- Needed: a gold ornament for the top of a child's carousel lamp, also the natural place to grab it.
- Datum: the roof's flat top, on its axis.
- Roof top: flat to radius 8.8 mm, 2 mm thick, with a 2.5 mm hole in the middle that can be reached only from inside.
- Round the hole stands a ring, radius 2.5 to 4.8 mm, 2 mm high, cut across by a slot 1.45 mm wide.
- Loads: 70 N up, 100 N down, and twisting by hand. It must neither turn nor come off.
- Height: up to 17.5 mm, which keeps the whole lamp within 190 mm.
- A mould may have one slide.
- Dry rooms; 100,000 a year.

As a possible small part, it needs a fastening that a child can't reach. A 2.2 x 8 mm screw comes up from inside the roof and enters a 4.6 mm boss by 6 mm. Without the screw's point, 4.2 mm of thread holds: 70/(π x 2.2 x 4.2) = 2.4 MPa, low for ABS.

A cross rib 1.2 mm thick drops into the roof's slot and stops it turning, so the screw can't be worked loose by twisting.

The shape is a flattened ball on a collar, 16.8 mm high, painted gold. Four studs decorate the collar. The mould's seam passes through two of them, and the other two face straight along the pull, so none is undercut. The one slide forms the hollow, boss and rib from below.

The hollow is 13.5 mm deep and fits over the roof's ring. The ball's wall is still 4.1 mm at its widest, so it cools slowly and may sink a little.

The model, in FreeCAD:

```python
"""Finial."""

from math import atan2, cos, radians, sin, tan

import FreeCAD as App
import Part
from FreeCAD import Vector

PILOT_D = 1.8
BOSS_D = 4.6
COLLAR_R = 9
COLLAR_H = 4.2
STUDS = 4
STUD_D = 2.4
BALL, BALL_TOP = [(6.5, 4.6), (9, 9.7), (5.5, 15.5)], 16.8  # neck, widest line and shoulder
FINIAL_CORE_R = 5
FINIAL_CORE_H = 13.5
FINIAL_KEY = 1.2

Z_AXIS = Vector(0, 0, 1)


def slope(height, angle=0.6):
    return height * tan(radians(angle))


def post(d, root, tip):
    """A drafted boss or core pin that has its diameter at the tip."""
    more = slope(abs(tip - root))
    return Part.makeCone(
        d / 2 + more, d / 2, abs(tip - root), Vector(0, 0, root), Vector(0, 0, tip - root)
    )


def pilot(mouth, floor, d=PILOT_D):
    """The tapered hole for a thread-forming screw, which has its diameter where the thread grips."""
    return post(d - 2 * slope(abs(mouth - floor) - 2.5), mouth, floor)


def rib(length, width, root, tip):
    """A drafted rib that has its size at the tip."""
    more = 2 * slope(abs(tip - root))
    sections = []
    for l, w, z in [(length + more, width + more, root), (length, width, tip)]:
        x, y = l / 2, w / 2
        corners = [(-x, -y), (x, -y), (x, y), (-x, y), (-x, -y)]
        sections.append(Part.makePolygon([Vector(px, py, z) for px, py in corners]))
    return Part.makeLoft(sections, True)


def make_finial():
    # the crown is an arc centred on the axis, so that it is level at the top
    shoulder_r, shoulder_z = BALL[-1]
    half = atan2(BALL_TOP - shoulder_z, shoulder_r)
    crown_r = shoulder_r / sin(2 * half)
    crown_mid = Vector(crown_r * sin(half), 0, BALL_TOP - crown_r * (1 - cos(half)))

    neck, widest, shoulder = [Vector(r, 0, z) for r, z in BALL]
    top = Vector(0, 0, BALL_TOP)
    lines = Part.makePolygon(
        [top, Vector(0, 0, 0), Vector(COLLAR_R, 0, 0), Vector(COLLAR_R, 0, COLLAR_H), neck]
    )
    ball = Part.Arc(neck, widest, shoulder).toShape()
    crown = Part.Arc(shoulder, crown_mid, top).toShape()
    profile = Part.Face(Part.Wire(lines.Edges + [ball, crown]))
    finial = profile.revolve(Vector(0, 0, 0), Z_AXIS, 360)

    # both rims of the collar
    rims = [
        e
        for e in finial.Edges
        if not e.Degenerated
        and isinstance(e.Curve, Part.Circle)
        and abs(e.Curve.Radius - COLLAR_R) < 0.1
    ]
    finial = finial.makeFillet(0.4, rims)

    stud = Part.makeSphere(STUD_D / 2).rotated(Vector(0, 0, 0), Vector(0, 1, 0), 90)
    stud = stud.translated(Vector(COLLAR_R - 0.3, 0, COLLAR_H / 2))
    studs = [stud.rotated(Vector(0, 0, 0), Z_AXIS, i * 360 / STUDS) for i in range(STUDS)]

    return (
        finial.fuse(studs)
        .cut(post(2 * FINIAL_CORE_R - 0.3, 0, FINIAL_CORE_H))  # hollow, with a screw boss and a cross rib
        .fuse(post(BOSS_D, FINIAL_CORE_H, 0))
        .fuse(rib(2 * FINIAL_CORE_R + 0.2, FINIAL_KEY, FINIAL_CORE_H, 0))
        .cut(pilot(0, FINIAL_CORE_H))
        .removeSplitter()
    )


result = make_finial()
Part.show(result)
```
